The gas bottle on our paintball robot is held only by its brass adaptor, a 28 mm cylinder lying in a half-round block. We need the upper half of that clamp.

Datum: the adaptor's axis, at the middle of the block. The block is 43 mm long and 48 mm wide, and its flat top lies 0.5 mm below the axis. It has four M4 threads, 13.5 mm deep, at ±12.5 mm along the axis and ±19 mm across.

The full bottle weighs 1.15 kg, with its centre about 165 mm behind the datum, so the adaptor tries to lift at the front with about 1.9 N m, and more over bumps. The clamp must grip without marking the brass, and must open for service with a hand key. It sees rain and mud. Quantity: 25 a year.

Acetal grips brass without scoring it and does not rust. At 25 a year it is milled from a block.

The cap matches the lower block, 43 × 48 mm, and is 17.5 mm high. Its underside stands 0.5 mm above the axis, which leaves a 1 mm gap between the halves, so the screws squeeze the adaptor and not the faces.

Four 4.5 mm holes run straight down beside the bore, with about 2.75 mm of wall on either side of each. The screw rows are 25 mm apart, so 1.9 N m becomes about 75 N on one pair.

Over the bore 4 mm remains. Taking 75 N midway between screws 38 mm apart, on half the length, the crown sees 75 × 38/4 / (21.5 × 4²/6) = 12 MPa from the bottle. The screws' own squeeze comes on top. Tightened to 0.25 N m, each pulls with about 310 N, well above what the bottle asks. The bore lies round the adaptor, so this pull acts 19 - 16 = 3 mm outside the middle of the crown's wall and adds 310 × 3 / (21.5 × 4²/6) + 310 / (21.5 × 4) = 20 MPa. Together that is 32 MPa, about half of acetal's 65 MPa, and the rest is a reserve for bumps. The screws must not be tightened beyond 0.25 N m, because the gap stays open and nothing else limits the squeeze. The end edges are chamfered 1.5 mm and the long top edges rounded 2 mm.

The model, in CadQuery:

```python
"""Block cap. The origin is at the foot of the lower block's front end, 41 mm below the brief's datum and 21.5 mm ahead of it; +x runs toward the bottle."""

import cadquery as cq

CLEAR = {3: 3.4, 4: 4.5, 5: 5.5, 6: 6.6}
DECK_TOP = 243
BOTTLE_Z = 284
ADAPTOR_D = 28
BLOCK_L = 43
BLOCK_W = 48
BLOCK_CAP_H = 18
BLOCK_GAP = 1
BLOCK_CHAMFER = 1.5
BLOCK_CAP_SCREWS = [(x, y) for x in (9, 34) for y in (-19, 19)]

BLOCK_H = BOTTLE_Z - DECK_TOP

bore = cq.Workplane("YZ", origin=(0, 0, BLOCK_H)).circle(ADAPTOR_D / 2).extrude(BLOCK_L)

piece = (
    cq.Workplane("XY", origin=(0, 0, BLOCK_H + BLOCK_GAP / 2))
    .box(BLOCK_L, BLOCK_W, BLOCK_CAP_H - BLOCK_GAP / 2, centered=(False, True, False))
    .edges("|X and >Z")
    .fillet(2)
    .cut(bore)
    .faces("<X or >X")
    .edges()
    .chamfer(BLOCK_CHAMFER)
    .faces(">Z")
    .workplane(origin=(0, 0, 0))
    .pushPoints(BLOCK_CAP_SCREWS)
    .hole(CLEAR[4])
)

result = piece
```
